Each of the two drive wheels of an indoor transport robot needs a tread on its aluminium rim, which is 116 mm in diameter and 30 mm wide, with the axle 68 mm above the floor. A wheel normally carries about 125 N, up to 245 N for a moment, and passes at most 10.8 N m; it must grip dry carpet, vinyl and concrete with a coefficient of about 0.6, climb square sills of 10 mm, and turn on the spot without marking the floor badly, and 200 treads are needed a year.

Axle height and rim settle the main size: 136 mm outside, which leaves 10 mm of rubber. I choose natural rubber for its grip on dry floors. The 0.6 still has to be tested on the smoothest of them.

The tread is moulded straight onto the rim and bonded as it cures, so it cannot creep round. At 10.8 N m the bond carries 10.8 / 0.058 = 186 N over 109 cm², less than 0.02 MPa. A plain cylinder is therefore enough, with no ribs or grooves to key it.

It covers the full 30 mm of the rim. When the robot turns on the spot, the two edges run on different circles and scrub, so both outer edges are rounded to 3 mm, which leaves 24 mm of flat tread.

The model, in CadQuery:

```python
"""Tyre. The axle is the z axis, and z = 0 is the middle of the robot; the rim and its tread begin 232 mm out from there."""

import cadquery as cq

TYRE_D = 136
TYRE_IN = 232
TYRE_W = 30
TREAD = 10
RIM_D = TYRE_D - 2 * TREAD

tyre = (
    cq.Workplane("XY")
    .workplane(offset=TYRE_IN)
    .circle(TYRE_D / 2)
    .extrude(TYRE_W)
    .edges("%CIRCLE")
    .fillet(3)
    .cut(cq.Workplane("XY").workplane(offset=TYRE_IN).circle(RIM_D / 2).extrude(TYRE_W))
)

result = tyre
```
